This upright shaft carries the steering handle of a stand-on tow tractor and turns 60° each way. Heights are from the top of its upper bearing. Two 25 x 47 x 12 ball bearings guide it, at -12 to 0 and -48 to -36 mm. The handlebar, a 22 mm tube, crosses it at +35. A plastic housing hangs under its head at +8, on two M4 screws 42 mm apart, on a line square to the bar. Below the bearings sit a sensor ring, from -78 to -68, and a lever, from -63 to -51, which also stops the turn at both ends and must not slip. The flats on which ring and lever sit lie parallel to the bar. A 4 mm cable comes down the middle, and crosses the bar in a nylon bush, 12 mm outside, that reaches from the head's top down to +21. Allow for a driver who puts 300 N on the bar's end, 215 mm out. The shaft must come out without a press.

The bar's end load decides the section: 300 N x 215 mm = 65 Nm at the upper bearing. A 25 mm shaft with a 12 mm bore for the cable then sees 44 MPa in bending. Pushed level at full lock, the same load twists the flats for the lever: about 57 MPa in shear, counted as a 19 mm tube. Free-cutting 11SMnPb30 carries both and turns well. It is zinc-plated.

The seats are 0.01 mm under 25, so the shaft slides out by hand. A collar of 31 mm rests on the upper bearing's inner ring, and a circlip groove just under the lower one keeps the shaft down. Two flats, 19 mm apart, run from the lower end to the lever's top and turn both ring and lever. The bore's lower rim is rounded by 1 mm, because the cable leaves there without a bush, and would chafe on a sharp corner as the handle turns.

On top is a head 52 mm across and 45 mm high, cross-bored 22.1 mm for the bar. Two M6 set screws from above clamp the bar, and two M4 holes underneath take the housing.

The part in CadQuery (millimetres):

```python
"""Handle stem. Hollow for the handle's cable.

z is the height over the floor: the top of the upper bearing, from which the brief counts, is at z = 1160. The handlebar lies along x.
"""

import math
import cadquery as cq


def tan(angle):
    return math.tan(math.radians(angle))


PITCH = {3: 0.5, 4: 0.7, 5: 0.8, 6: 1, 8: 1.25, 10: 1.5, 12: 1.75}
TAP_DRILL = {3: 2.5, 4: 3.3, 5: 4.2, 6: 5, 8: 6.8, 10: 8.5, 12: 10.2}
CIRCLIPS = {25: (23.9, 1.2, 31), 28: (26.6, 1.5, 35)}  # DIN 471: groove, thickness, outside
SLIP = 0.04
DECK_Z = 1055
DECK_T = 6
DECK_TOP = DECK_Z + DECK_T
HANDLEBAR_D = 22
HANDLEBAR_Z = 1195
COLUMN_TOP = 1160
STANDOFF_H = 50
COLUMN_PLATE_Z = DECK_TOP + STANDOFF_H
COLUMN_FOOT = COLUMN_PLATE_Z + 1
STEM_Z0, STEM_BORE, HEAD_Z0, HEAD_Z1, HEAD_D = 1079, 12, 1168, 1213, 52
SHELL_SEATS = [(0, -21), (0, 21)]
BAR_SCREWS = [(-17, 0), (17, 0)]
LEVER_Z = 1097
LEVER_T = 12


def tapped(size, depth):
    """A blind tapped hole down from z = 0, with its core hole and the drill's point."""
    core, floor = TAP_DRILL[size] / 2, -depth - 3 * PITCH[size]
    return (
        cq.Workplane("XZ")
        .polyline([(0, 0), (size / 2, 0), (size / 2, -depth), (core, -depth), (core, floor), (0, floor - core / tan(59))])
        .close()
        .revolve(360, (0, 0, 0), (0, 1, 0))
    )


STEM_FLAT = (9.5, STEM_Z0, LEVER_Z + LEVER_T)  # from the axis to each of two flats, from, to


def handle_stem_body():
    """It slides into both bearings, so that it comes out again without a press. The bore's lower rim is rounded for the cable."""
    bore, seat, head = STEM_BORE / 2, 12.5 - SLIP / 8, HEAD_D / 2
    groove, thickness, _ = CIRCLIPS[25]
    groove_z0 = COLUMN_FOOT - thickness - 0.1
    rim = 1 - math.sqrt(0.5)
    return (
        cq.Workplane("XZ")
        .moveTo(bore, STEM_Z0 + 1)
        .threePointArc((bore + rim, STEM_Z0 + rim), (bore + 1, STEM_Z0))
        .lineTo(seat - 0.8, STEM_Z0)
        .lineTo(seat, STEM_Z0 + 0.8)
        .lineTo(seat, groove_z0)
        .lineTo(groove / 2, groove_z0)
        .lineTo(groove / 2, COLUMN_FOOT)
        .lineTo(seat, COLUMN_FOOT)
        .lineTo(seat, COLUMN_TOP)
        .lineTo(15.5 - 0.3, COLUMN_TOP)
        .lineTo(15.5, COLUMN_TOP + 0.3)
        .lineTo(15.5, HEAD_Z0)
        .lineTo(head - 0.5, HEAD_Z0)
        .lineTo(head, HEAD_Z0 + 0.5)
        .lineTo(head, HEAD_Z1 - 1)
        .lineTo(head - 1, HEAD_Z1)
        .lineTo(bore, HEAD_Z1)
        .close()
        .revolve(360, (0, 0, 0), (0, 1, 0))
    )


stem = handle_stem_body()

flat_y, flat_z0, flat_z1 = STEM_FLAT
for way in (-1, 1):
    stem = stem.cut(
        cq.Workplane("XY")
        .box(20, 5, flat_z1 - flat_z0, centered=(True, True, False))
        .translate((0, way * (flat_y + 2.5), flat_z0))
    )

stem = stem.cut(
    cq.Workplane("YZ", origin=(0, 0, HANDLEBAR_Z))
    .circle((HANDLEBAR_D + 0.1) / 2)
    .extrude(HEAD_D, both=True)
)
stem = stem.cut(
    cq.Workplane("XY", origin=(0, 0, HANDLEBAR_Z))
    .pushPoints(BAR_SCREWS)
    .circle(6 / 2)
    .extrude(HEAD_Z1 - HANDLEBAR_Z)
)

seat_hole = tapped(4, 9).rotate((0, 0, 0), (1, 0, 0), 180)
for x, y in SHELL_SEATS:
    stem = stem.cut(seat_hole.translate((x, y, HEAD_Z0)))

result = stem
```
